Four square posts of a robot's rack are bolted to a welded base. The base is built so that a gap stays between each post and its wall: 1 mm by design, anywhere from 0.5 to 2 in practice. We need a filler for that gap.

Heights are above the floor.
- The post's face is 30 mm wide and flat. The wall behind it runs from below 95 up to 215, where the deck lies.
- Two M8 bolts pass through post, filler and wall on the face's middle line, at 125 and 198. Each clamps with about 16 kN.
- A 10 mm square stop bar is welded to the wall from 110 to 210, and the post's inner side is pushed against it. So the filler can only come in from the outer side, and can't reach past the post's inner edge.

The post must stay plumb when the bolts are tight. The filler goes in from the side before the bolts do, and must not creep out later. Dry indoor use. One per post, 200 a year.

The gap differs from post to post, so the filler is a flat plate that the fitter picks by thickness, from 0.5 to 2 mm, with 1 mm as the normal one. The outline stays the same and only the sheet changes, which suits laser cutting.

One plate covers both bolts. Separate washers could end up with different thicknesses, and over 73 mm that would lean a tall post.

It is 30 wide, like the post's face, and runs from 110 to 210 high: 15 mm below the lower bolt, 12 above the upper one, and 5 short of the deck. Two closed 9 mm holes sit on the bolts, so the shim can't creep out once they are in.

The material is stainless 304. A bare thin sheet then needs no coating, whose thickness would add to the shim and settle under 16 kN.

The part in CadQuery (millimetres):

```python
"""Post shim. Its y is the height"""

import cadquery as cq

CLEAR = {3: 3.4, 4: 4.5, 5: 5.5, 6: 6.6, 8: 9, 10: 10.5}  # clearance holes
POST = 30
POST_BOLT_Z = (125, 198)
POST_SHIM_T = 1  # picked from 0.5 to 2 to fill the fitting gap between post and bulkhead
POST_STOP_Z = (110, 210)

shim = (
    cq.Workplane("XY")
    .center(0, sum(POST_STOP_Z) / 2)
    .rect(POST, POST_STOP_Z[1] - POST_STOP_Z[0])
    .extrude(POST_SHIM_T / 2, both=True)
)
holes = (
    cq.Workplane("XY")
    .pushPoints([(0, z) for z in POST_BOLT_Z])
    .circle(CLEAR[8] / 2)
    .extrude(POST_SHIM_T, both=True)
)

result = shim.cut(holes)
```
